Between the two crossed slides of a microscope stage lies a plate that joins them and travels 55 mm front to back. From its centre (x right, y back), a 38 mm light beam passes at x = 0 and a fixed round-ended block, 8.6 x 20 mm, at x = 44; both run from y = 22.5 to −32.5, and the block must stop the travel. A fixed rack reaches 1.5 mm up into the plate at x = 56.4 to 64.4, from y = −22.5 to the rear. An 11.1 mm pinion turns at (69, 66). A 22 x 80 x 0.8 mm scale lies flush at (59.5, −5). Side bars hang below on screws at x = ±80, and cross bars stand above on screws at y = ±67.5; the right and rear ones carry 2 mm dowels at (86, ±60) and (±86, 72). The left and front bars need adjusting from below. Two M2 screws with 3.8 mm heads, set from above at (±17.6, 37.5), stop the upper slide. Loads are 40 N on the table and up to 200 N at a stop; 1,000 a year.

This plate sets how square the axes are, so its dowel places matter most. I cut it from 4 mm 6061-T6 sheet by laser, 180 x 155 mm, and mill the recesses and holes from one zero.

The beam gets a 40 x 95 mm slot. The block's slot is 75 mm long, and 75 − 20 = 55 mm makes it the stop. For each dowelled bar, one pin enters a round hole and the other a 3 x 2.03 mm slot in line with it, which fixes the angle and takes up scatter in their distance.

A channel 1.8 mm deep clears the rack by 0.3 mm. Where it passes under the 0.8 mm scale recess, 1.4 mm of metal is left. The side bars screw into M4 threads through the full 4 mm. Three conical seats on the left and three M3 threads at the front serve the preload screws.

The part in build123d (millimetres):

```python
"""Middle plate."""

from build123d import *

X_TRAVEL, Y_TRAVEL = 76, 55
Y_AT = -45
WIDTH = 180
DEPTH = 155
CORNER = 2.5
CLEAR = {2: 2.4, 2.5: 2.9, 3: 3.4, 4: 4.5}
PAN = {2: (4.5, 3.2), 2.5: (5.5, 2), 3: (6.5, 2.5), 4: (8.5, 3.5)}  # counterbore and its depth
PIN_D = 2
PRELOAD_AT = (-58, 0, 58)
CONE_SEAT = 1.7
CONE_OFFSET = 0.4
KNOB_X, KNOB_Y = 69, 66
LIGHT_Y = -22.5
BLOCK_X = 44
BLOCK_L = 20
MID_T = 4
GUIDE_SCREW_X, GUIDE_SCREWS = 80, (-67.5, -22.5, 22.5, 67.5)
RIGHT_DOWELS, REAR_DOWELS = [(86, -60), (86, 60)], [(-86, 72), (86, 72)]
DOWEL_HOLES, DOWEL_SLOTS = [RIGHT_DOWELS[1], REAR_DOWELS[1]], [(RIGHT_DOWELS[0], 90), (REAR_DOWELS[0], 0)]
DOWEL_SLOT_L, DOWEL_SLOT_W = 3, PIN_D + 0.03
SLOT_Y, LIGHT_SLOT_W, BLOCK_SLOT_W = LIGHT_Y - Y_AT - Y_TRAVEL / 2, 40, 9
POCKET_D = 13
CHANNEL_X, CHANNEL_W, CHANNEL_H, CHANNEL_END = 60.5, 11, 1.8, -26  # room for the Y rack
SCALE_W, SCALE_L, SCALE_R, LABEL_T = 22, 80, 4, 0.8
SCALE_X = BLOCK_X + BLOCK_SLOT_W / 2 + SCALE_W / 2
SEAM = 0.15  # round the inlaid plates
BAR_W = 20
BAR_Y = DEPTH / 2 - BAR_W
BAR_SCREW_Y, BAR_SCREWS = BAR_Y + BAR_W / 2, (-48, -16, 16, 48)
GLASS_L = 117
WINDOW_L = GLASS_L - 2
STOP_HEAD, STOP_Y = 3.8, 37.5
STOP_X = (WINDOW_L - X_TRAVEL - STOP_HEAD) / 2
FLIP = Rot(180, 0, 0)


def counterbored(d):
    CounterBoreHole(CLEAR[d] / 2, PAN[d][0] / 2, PAN[d][1])


def cone_seat():
    Cone(0, CONE_SEAT, CONE_SEAT, align=(Align.CENTER, Align.CENTER, Align.MAX), mode=Mode.SUBTRACT)


def from_below(points):
    return Locations(*[Pos(x, y) * FLIP for x, y in points])


with BuildPart() as plate:
    with BuildSketch():
        RectangleRounded(WIDTH, DEPTH, CORNER)
        for x, width, length in ((0, LIGHT_SLOT_W, LIGHT_SLOT_W), (BLOCK_X, BLOCK_SLOT_W, BLOCK_L)):
            with Locations((x, SLOT_Y)):
                SlotOverall(length + Y_TRAVEL, width, rotation=90, mode=Mode.SUBTRACT)
        with Locations((KNOB_X, KNOB_Y)):
            Circle(POCKET_D / 2, mode=Mode.SUBTRACT)
        with Locations(*[Location(place, turn) for place, turn in DOWEL_SLOTS]):
            SlotOverall(DOWEL_SLOT_L, DOWEL_SLOT_W, mode=Mode.SUBTRACT)
    extrude(amount=MID_T)
    with BuildSketch(), Locations((CHANNEL_X, CHANNEL_END)):
        RectangleRounded(CHANNEL_W, DEPTH, SCALE_R, align=(Align.CENTER, Align.MIN))
    extrude(amount=CHANNEL_H, mode=Mode.SUBTRACT)
    with BuildSketch(Plane.XY.offset(MID_T)), Locations((SCALE_X, SLOT_Y)):
        RectangleRounded(SCALE_W + 2 * SEAM, SCALE_L + 2 * SEAM, SCALE_R + SEAM)
    extrude(amount=-LABEL_T, mode=Mode.SUBTRACT)
    with Locations(*[(s * GUIDE_SCREW_X, y) for s in (-1, 1) for y in GUIDE_SCREWS]):
        Hole(2)  # M4
    with Locations(*[(x, -BAR_SCREW_Y) for x in PRELOAD_AT]):
        Hole(1.5)  # M3
    with from_below([(CONE_OFFSET - GUIDE_SCREW_X, y) for y in PRELOAD_AT]):
        cone_seat()
    with Locations(*DOWEL_HOLES):
        Hole(PIN_D / 2)
    with Locations((-STOP_X, STOP_Y), (STOP_X, STOP_Y)):
        Hole(1)  # M2
    with from_below([(x, s * BAR_SCREW_Y) for x in BAR_SCREWS for s in (-1, 1)]):
        counterbored(3)

result = plate.part
```
